A folded sheet guard covers a brake under a forearm, and its far end needs something to be screwed to. The forearm's underside is 60 mm wide, and flat over the 46 mm between its rounded corners. From that face and the brake drum's upright axis, the guard is 96.6 mm wide inside, and its two M5 screws come in from the sides, 12 mm down and 148 mm out. The brake's cylinder lies inside the guard; it ends 147 mm from the axis, and its top is 24 mm below the forearm. The guard weighs under 1 kg, so the real load is a hand or a knock, say 200 N. It's all indoors, and we build 40 a year.

With so little load, a short piece of flat bar is enough: S235, sawn to length, tapped M5 in both ends and welded across the forearm's underside.

At 96 mm long it leaves 0.3 mm on each side in the guard, so the screws pull the sheet in without bending it. The 20 mm height stays 4 mm above the brake's cylinder, which runs under the bar. The threads sit 12 mm down that height, in the middle of the 12 mm thickness, with 3.5 mm of metal on either side. They are 11 mm deep, over two diameters.

The part in CadQuery (millimetres):

```python
"""Guard bar, drawn upside down: y runs down from the forearm's underside, and z outward from 142 mm off the drum's axis."""

import cadquery as cq

GUARD_R = 48
GUARD_BAR = (148, 12, 20)
GUARD_SCREW_DOWN = 12
PITCH = {3: 0.5, 4: 0.7, 5: 0.8, 6: 1, 8: 1.25, 10: 1.5, 12: 1.75, 16: 2}


def tap(m, depth):
    """Blind tapped hole along +x, with the core drill's run-out."""
    d = m - PITCH[m]
    end = depth + 2 * PITCH[m]
    return (
        cq.Workplane("XY")
        .polyline([
            (0, 0),
            (0, m / 2),
            (depth, m / 2),
            (depth, d / 2),
            (end, d / 2),
            (end + 0.3 * d, 0),
        ])
        .close()
        .revolve(360, (0, 0, 0), (1, 0, 0))
    )


hole = tap(5, 11).translate((-GUARD_R, GUARD_SCREW_DOWN, GUARD_BAR[1] / 2))

result = (
    cq.Workplane("XY")
    .box(2 * GUARD_R, GUARD_BAR[2], GUARD_BAR[1], centered=(True, False, False))
    .cut(hole)
    .cut(hole.mirror("YZ"))
)
```
